- A robot car has two identical ball casters under a flat deck, one at the nose and one at the tail. This piece goes between the tail caster and the deck, so that the nose ball hangs clear of the floor while the deck stays level.
- The nose ball is 32 ahead of the driven axle and the tail ball 71 behind it. Each can rise 0.6 in its cup. At the foot of a 5 degree ramp the tyres must keep bearing.
- Caster top face: a 15.6 circle with two lobes of 2.4 radius, centred 8.5 to each side. Screws of 2.2 pass at those two centres.
- The caster's loose inner seat, 13.4 across, is kept in only by what lies on top of it.
- Load: a few newtons, straight down.
- 20,000 a year, from a circuit board maker.

The thickness is the whole design. At the ramp's foot the floor rises 32 x tan 5° = 2.8 under the nose ball. The ball gives way by 0.6. The tail ball is pressed up by 0.6 too, which leans the deck back by half a degree and lifts the nose by 0.6 x 32 / 71 = 0.27. So the gap, taken with the deck level, must be at least 2.8 - 0.6 - 0.27 = 1.93. I take 2, which leaves only 0.07 in hand; more would lift the tail and tip the deck forward.

FR4 suits a board maker: it is drilled and routed from flat stock and needs no mould, and a few newtons don't trouble it.

The outline is a rounded rectangle of 15.6 x 23. It matches the cup's width and reaches 0.6 past the lobes, so the whole top face is backed. The middle stays solid, because it has to shut in the caster's seat. Two 2.4 holes, 17 apart, let the 2.2 screws through freely.

The model, in CadQuery:

```python
"""Caster shim."""

import cadquery as cq

SIDES = (-1, 1)  # left, right
TAPPER_HOLE = 2.4
SHIM_T = 2
CUP_R = 7.8
CUP_LOBE_Y = 8.5

result = (
    cq.Workplane("XY")
    .box(2 * CUP_R, 2 * (CUP_LOBE_Y + 3), SHIM_T, centered=(True, True, False))
    .edges("|Z")
    .fillet(CUP_R - 1)
    .faces(">Z")
    .workplane(origin=(0, 0, SHIM_T))
    .pushPoints([(0, side * CUP_LOBE_Y) for side in SIDES])
    .hole(TAPPER_HOLE)
)
```
